The last gear of a hobby servo is also its output shaft. Heights are in mm from the lower bearing's underside.
- Bearings: 4 bore at 0 to 2.5, 6 bore at 11.3 to 13.8; slides in by hand.
- Driven by a 13-tooth pinion, module 0.35, shift +0.4, 8.4 away, at 5.7 to 8.85.
- Two wheels on the pinion's axis pass the shaft: 11.84 across at 2.75 to 4.15, and 12.36 across at 8.85 to 10.55.
- Horn: 25-tooth spline, 5.9 across, from 14.7 to 18.8; M3 screw.
- A keyed sensor plug, 2.54 round and 2.34 over its flats, presses 3.5 into the lower end.
- Travel ±90°. Two case lugs, outside radius 4.8 and up to height 5.4, must stop it at ±95°; the floor inside them is at 2.5.
- 0.87 N m at stall; side walls 6.48 from the axis.
- Quantity: 100,000 a year.

Shaft, wheel, spline and stop are one piece, so no joint has to pass 0.87 N m. Metal injection moulding in 42CrMo4 forms them together. The teeth are then hardened and the bearing seats ground.

The centres fix the wheel: 2 × 8.4 ÷ 0.35 − 13 = 35 teeth. It is 3 mm thick and 12.67 mm across, which clears the side walls by about 0.15 mm.

The passing wheels set the shaft: 4.6 mm beside the lower one and 4.1 mm beside the upper, with 0.18 and 0.17 mm to spare. Torsion in the neck is 16 × 870 ÷ (π × 4.1³) = 64 MPa. A 6.8 mm collar above it bears on the upper inner ring only.

Part of the rim never meshes. It is a plain land that takes the gate and carries a finger 2.2 mm wide. The lugs load the finger with 163 N, 1.5 mm below its root: 163 × 1.5 ÷ 1.94 = 126 MPa.

Seats are 0.01 mm under the bearing bores before plating.

The part in FreeCAD (millimetres):

```python
"""Output gear. It stands on z = 0, the end of its lower journal, 0.1 mm above the lower bearing's underside.

TIP, PAD_TOP and the names in _Z are heights from the case's underside, 16.9 mm below that bearing. The coupler is the sensor plug.
"""

import math
import FreeCAD as App
import Part
from FreeCAD import Vector

WIDTH = 15
DRAFT = 0.5
LEAD_IN, BREAK = 0.3, 0.1  # the chamfer that guides a piece in, and a broken edge
TIP = 35.7
PAD_TOP = 19.4
PRESSURE_ANGLE, ROOT_FILLET = 20, 0.3  # the fillet in modules
MODULE, COUNT, SHIFT, THINNING = 0.35, 35, -0.4, 0.01  # thinning, in mm, gives the backlash
TOP_PLAY = 0.15
SPLINE_TEETH, SPLINE_D, SPLINE_ROOT, SPLINE_LAND, SPLINE_CHAMFER = 25, 5.9, 5.25, 0.15, 0.6  # 25T servo spline
HORN_THREAD, HORN_PITCH, HORN_THREAD_L, HORN_HOLE_L = 3, 0.5, 5, 6.5  # M3 horn screw
HIGH_BEARING_BORE, HIGH_BEARING_WIDTH = 6, 2.5
LOW_BEARING_BORE, LOW_BEARING_WIDTH = 4, 2.5
HIGH_BEARING_Z, LOW_BEARING_Z = 28.2, PAD_TOP - LOW_BEARING_WIDTH
JOURNAL_PLAY = 0.01  # before plating: the shaft slides into both inner rings by hand
OUTPUT_Z = LOW_BEARING_Z + 0.1
WHEEL_Z, WHEEL_T = 22.5, 3
SPINDLE_D, NECK_D, COLLAR_D, COLLAR_T = 4.6, 4.1, 6.8, 0.4  # spindle and neck clear the lower and the upper passing wheel
POCKET_D = 2.5
POCKET_FLATS = 2.3
POCKET_DEPTH = 3.5
POCKET_WELL = (1.2, 0.6)  # in the pocket's floor: it takes the mark of the coupler's gate
LAND_R, LAND_W = 6.1, 3.3  # a plain land where the wheel never meshes: it takes the gate, and carries the stop finger
FINGER_L, FINGER_W, FINGER_Z = 2.4, 2.2, PAD_TOP + 0.3

TIP_R = MODULE * (COUNT / 2 + 1 + SHIFT)
ROOT_R = MODULE * (COUNT / 2 - 1.25 + SHIFT)


def polar(radius, degrees, z=0):
    return Vector(radius * math.cos(math.radians(degrees)), radius * math.sin(math.radians(degrees)), z)


def toothed(z, height):
    """Involute wheel with filleted roots and a tooth on +X."""
    pressure, pitch = math.radians(PRESSURE_ANGLE), MODULE * COUNT / 2
    base, beyond = pitch * math.cos(pressure), TIP_R + MODULE / 10
    thickness = MODULE * (math.pi / 2 + 2 * SHIFT * math.tan(pressure)) - THINNING
    start = max(base, ROOT_R + 0.4 * MODULE)

    def on_flank(radius, side):
        roll = math.acos(min(base / radius, 1))
        half_tooth = thickness / (2 * pitch) + math.tan(pressure) - pressure - math.tan(roll) + roll
        return polar(radius, side * (180 / COUNT - math.degrees(half_tooth)), z)

    radii = [start + (beyond - start) * (k / 4) ** 1.5 for k in range(5)]
    outward = [on_flank(radius, -1) for radius in radii]
    inward = [on_flank(radius, 1) for radius in reversed(radii)]
    apex = Vector(beyond + MODULE, 0, z)
    curves = [
        Part.Arc(on_flank(ROOT_R, 1), Vector(ROOT_R, 0, z), on_flank(ROOT_R, -1)),
        Part.LineSegment(on_flank(ROOT_R, -1), outward[0]),
        Part.Arc(*outward[:3]),
        Part.Arc(*outward[2:]),
        Part.LineSegment(outward[-1], apex),
        Part.LineSegment(apex, inward[0]),
        Part.Arc(*inward[:3]),
        Part.Arc(*inward[2:]),
        Part.LineSegment(inward[-1], on_flank(ROOT_R, 1)),
    ]
    gap = Part.Face(Part.Wire([curve.toShape() for curve in curves])).extrude(Vector(0, 0, height))
    root_corners = [
        e for e in gap.Edges
        if e.BoundBox.ZLength > height / 2 and math.hypot(e.CenterOfMass.x, e.CenterOfMass.y) < ROOT_R + 0.01
    ]
    gap = gap.makeFillet(ROOT_FILLET * MODULE, root_corners)
    gaps = [gap.rotated(Vector(0, 0, 0), Vector(0, 0, 1), (k + 0.5) * 360 / COUNT) for k in range(COUNT)]
    return Part.makeCylinder(TIP_R, height, Vector(0, 0, z)).cut(gaps)


def turned(*points):
    """The solid of revolution about Z of a profile given as (radius, height)."""
    corners = [Vector(r, 0, z) for r, z in points]
    profile = Part.Face(Part.makePolygon(corners + corners[:1]))
    return profile.revolve(Vector(0, 0, 0), Vector(0, 0, 1), 360)


def bore(d, z_mouth, z_end):
    """The room of a round hole down along Z. Its mouth has a chamfer LEAD_IN deep and as wide."""
    return turned((0, z_mouth), (d / 2 + LEAD_IN, z_mouth), (d / 2, z_mouth - LEAD_IN), (d / 2, z_end), (0, z_end))


def closed_wire(corners):
    """A closed outline; each corner is one sharp point or the three points of an arc."""
    edges = []
    for k, corner in enumerate(corners):
        if len(corner) == 3:
            edges.append(Part.Arc(*corner).toShape())
        edges.append(Part.LineSegment(corner[-1], corners[(k + 1) % len(corners)][0]).toShape())
    return Part.Wire(edges)


JOURNAL_TOP, WHEEL_LOW, COLLAR_TOP, SHAFT_L = (z - OUTPUT_Z for z in (PAD_TOP, WHEEL_Z, HIGH_BEARING_Z - TOP_PLAY, TIP))
WHEEL_TOP, NECK_TOP, SEAT_TOP = WHEEL_LOW + WHEEL_T, COLLAR_TOP - COLLAR_T, COLLAR_TOP + TOP_PLAY + HIGH_BEARING_WIDTH + 0.3
JOURNAL_D, SEAT_D = (d - JOURNAL_PLAY for d in (LOW_BEARING_BORE, HIGH_BEARING_BORE))


def serration(z, inset):
    """The spline in plan: straight flanks between narrow lands, drawn in by inset with rounded root corners."""
    step, corners = 360 / SPLINE_TEETH, []
    tip, root = (math.degrees(SPLINE_LAND / d) for d in (SPLINE_D, SPLINE_ROOT))
    for k in range(SPLINE_TEETH):
        corners += [polar(SPLINE_D / 2, k * step + side * tip, z) for side in (-1, 1)]
        corners += [polar(SPLINE_ROOT / 2, (k + 0.5) * step + side * root, z) for side in (-1, 1)]
    normals = []
    for k, corner in enumerate(corners):
        along = corners[(k + 1) % len(corners)] - corner
        normals.append(Vector(-along.y, along.x, 0).normalize())
    outline = []
    for k, corner in enumerate(corners):
        before, after = normals[k - 1], normals[k]
        middle = (before + after).normalize()
        if k % 4 < 2:  # at the tip
            outline.append([corner + middle * (inset / middle.dot(after))])
        else:
            outline.append([corner + way * inset for way in (before, middle, after)])
    return closed_wire(outline)


def finger_outline(z, inset):
    """The stop finger in plan, drawn in by inset."""
    x, y = FINGER_L / 2 - BREAK, FINGER_W / 2 - BREAK
    outline = []
    for k, (dx, dy) in enumerate(((x, y), (-x, y), (-x, -y), (x, -y))):
        centre = Vector(FINGER_L / 2 - LAND_R + dx, dy, z)
        outline.append([centre + polar(BREAK - inset, 90 * k + turn) for turn in (0, 45, 90)])
    return closed_wire(outline)


# The root corners start almost sharp and widen upwards
spline_inset = (SHAFT_L - SEAT_TOP) * math.tan(math.radians(DRAFT / 2))
spline = Part.makeLoft([serration(SEAT_TOP, 0.0001), serration(SHAFT_L, spline_inset)], True, True)
crown = SPLINE_D / 2 - SPLINE_CHAMFER
spline = spline.cut(turned((crown, SHAFT_L), (crown + 1, SHAFT_L - 1), (crown + 1, SHAFT_L)))

# Journal, spindle, neck, collar and bearing seat
journal, seat = JOURNAL_D / 2, SEAT_D / 2
shaft = turned(
    (0, 0), (journal - LEAD_IN / 2, 0), (journal, LEAD_IN), (journal, JOURNAL_TOP), (SPINDLE_D / 2, JOURNAL_TOP),
    (SPINDLE_D / 2, WHEEL_TOP), (NECK_D / 2, WHEEL_TOP), (NECK_D / 2, NECK_TOP), (COLLAR_D / 2, NECK_TOP),
    (COLLAR_D / 2, COLLAR_TOP), (seat, COLLAR_TOP), (seat, SEAT_TOP - LEAD_IN), (SPLINE_D / 2 + 0.01, SEAT_TOP), (0, SEAT_TOP))

# Wheel with its plain land, the stop finger under that, and the coupler's pocket
wheel = toothed(WHEEL_LOW, WHEEL_T)
wheel = wheel.fuse(Part.makeBox(LAND_R, LAND_W, WHEEL_T, Vector(-LAND_R, -LAND_W / 2, WHEEL_LOW)))
wheel = wheel.cut(Part.makeBox(LAND_R, WIDTH, WHEEL_T, Vector(-2 * LAND_R, -WIDTH / 2, WHEEL_LOW))).removeSplitter()

finger_h = WHEEL_Z - FINGER_Z
finger_inset = finger_h * math.tan(math.radians(DRAFT))
finger = Part.makeLoft([finger_outline(WHEEL_LOW - finger_h, finger_inset), finger_outline(WHEEL_LOW, 0)], True, True)

gear = shaft.fuse(spline).fuse(wheel).fuse(finger).removeSplitter()

pocket = Part.makeCylinder(POCKET_D / 2, POCKET_DEPTH).common(
    Part.makeBox(2 * POCKET_D, POCKET_FLATS, POCKET_DEPTH, Vector(-POCKET_D, -POCKET_FLATS / 2, 0)))
gear = gear.cut(pocket)
gear = gear.cut(Part.makeCylinder(POCKET_WELL[0] / 2, POCKET_WELL[1], Vector(0, 0, POCKET_DEPTH)))
gear = gear.cut(bore(HORN_THREAD, SHAFT_L, SHAFT_L - HORN_THREAD_L))
gear = gear.cut(bore(HORN_THREAD - HORN_PITCH, SHAFT_L, SHAFT_L - HORN_HOLE_L))

result = gear
Part.show(result)
```
